- Gives printed plastic housings a lasting M16 x 1.5 thread for bought cable glands, sockets and a vent.
- Those fittings have a 6 mm threaded stud and seal in the plane of the housing's outer face, which is the datum.
- Tightening torque: 3 N m. They come off and go on again in service.
- Room in the plastic: a round pocket up to 22 mm across and 6 mm deep, open from outside. Ports are 24 mm apart.
- IP65, wet and sooty.
- Eighty a year.

A thread cut in printed plastic would wear as fittings are changed, so the thread is in a brass ring, which turns and taps easily from bar and does not rust.

The ring is 19 mm outside, leaving 1.5 mm of metal beyond the thread, and well inside the 22 mm pocket limit. At 5 mm long it gives 5 / 1.5 = 3.3 turns of thread.

It is bonded into a 19.2 mm pocket, with 0.1 mm of adhesive all round. The bond covers π x 19 x 5 = 298 mm², so 3 N m shears it at 3000 / (298 x 9.5) = 1.1 MPa. A plain round outside is enough at that stress, with no knurl or flats.

The outer end lies flush with the housing, so the fitting seals on the brass, and the adhesive seals round the ring. A 0.4 mm chamfer on the inner end leads the ring into its pocket.

CAD program (build123d, mm):

```python
"""Port bush M16."""

from build123d import *

LEAD = 0.4  # lead-in chamfers
PORT_D = 16
PORT_BUSH_WALL, PORT_BUSH_L = 1.5, 5  # threaded brass bushes, bonded into the printed walls


def turned(points):
    """A half section (r, z), ready to be revolved about z."""
    with BuildSketch(Plane.XZ) as section:
        with BuildLine():
            Polyline(*points, close=True)
        make_face()
    return section.sketch


def port_bush_profile(d):
    r = d / 2 + PORT_BUSH_WALL
    return [(r - LEAD, -PORT_BUSH_L), (r, LEAD - PORT_BUSH_L), (r, 0)]


d = PORT_D

with BuildPart() as bush:
    revolve(turned([(d / 2, -PORT_BUSH_L), *port_bush_profile(d), (d / 2, 0)]), Axis.Z)

result = bush.part
```
